The rear mounting thread of a small linear actuator and the tail bearing of its screw share one axis, and one part does both jobs. From its rear face, a customer's M2.5 stud enters up to 3 mm and loads the part with 200 N, push or pull, plus the tightening torque. A plastic boss surrounds it from 0 to 3.7 mm. From the front comes the screw's tail, 1.94 mm across, turning at up to 465 rpm. Its end lies at 5.0 mm and its shoulder at 6.6 mm, and neither may touch. A gear with a 4.3 mm recess turns round the part from 4.1 mm on. No water may pass from thread to bearing. Quantity: 5,000 a year.

Phosphor bronze suits both ends: it is strong enough for the thread and a good plain bearing for a steel tail. The part is turned from bar and moulded into the boss.

The body is 3.8 mm across, which leaves 0.25 mm inside the gear's recess. A knurled 6 mm flange from 1.1 to 2.6 mm grips the plastic, with 1.1 mm of boss on each side. At 200 N it presses with 200 / 16.9 mm² = 12 MPa.

The M2.5 thread is 3.5 mm deep in a hole of 4.2 mm. The bearing bore, 2.0 mm across, starts at 4.65 mm, so a solid floor of 0.45 mm keeps water out. Both holes must be finished with a flat-ended cutter, as drawn: a common drill's point is 0.6 mm long at this size and would pierce the floor.

The part ends at 6.25 mm. That leaves 0.35 mm to the screw's shoulder, and the same between the tail's end and the bore's floor, so it never takes thrust from the screw.

The model, in FreeCAD:

```python
"""Hinge insert. Moulded in by its knurled flange, which is drawn without the knurl; a solid floor parts the rear fitting's thread from the journal of the screw's tail"""

import FreeCAD as App
import Part
from FreeCAD import Vector

HINGE_THREAD, HINGE_PITCH, HINGE_THREAD_L, HINGE_DRILL_L = 2.5, 0.45, 3.5, 4.2  # blind M2.5 for the rear fitting
INSERT_D, INSERT_L, INSERT_FLANGE_D, INSERT_FLANGE = 3.8, 6.25, 6, (1.1, 2.6)
TAIL_BORE = 2
TAIL_BORE_L = 1.6
BUSH_LEAD = 0.15

body = Part.makeCylinder(INSERT_D / 2, INSERT_L)
flange = Part.makeCylinder(INSERT_FLANGE_D / 2, INSERT_FLANGE[1] - INSERT_FLANGE[0], Vector(0, 0, INSERT_FLANGE[0]))
body = body.fuse(flange).removeSplitter()

body = body.cut(Part.makeCylinder(HINGE_THREAD / 2, HINGE_THREAD_L))
body = body.cut(Part.makeCylinder((HINGE_THREAD - HINGE_PITCH) / 2, HINGE_DRILL_L))

body = body.cut(Part.makeCylinder(TAIL_BORE / 2, TAIL_BORE_L, Vector(0, 0, INSERT_L - TAIL_BORE_L)))
lead = Part.makeCone(TAIL_BORE / 2, TAIL_BORE / 2 + BUSH_LEAD, BUSH_LEAD, Vector(0, 0, INSERT_L - BUSH_LEAD))
body = body.cut(lead)

result = body.removeSplitter()
Part.show(result)
```
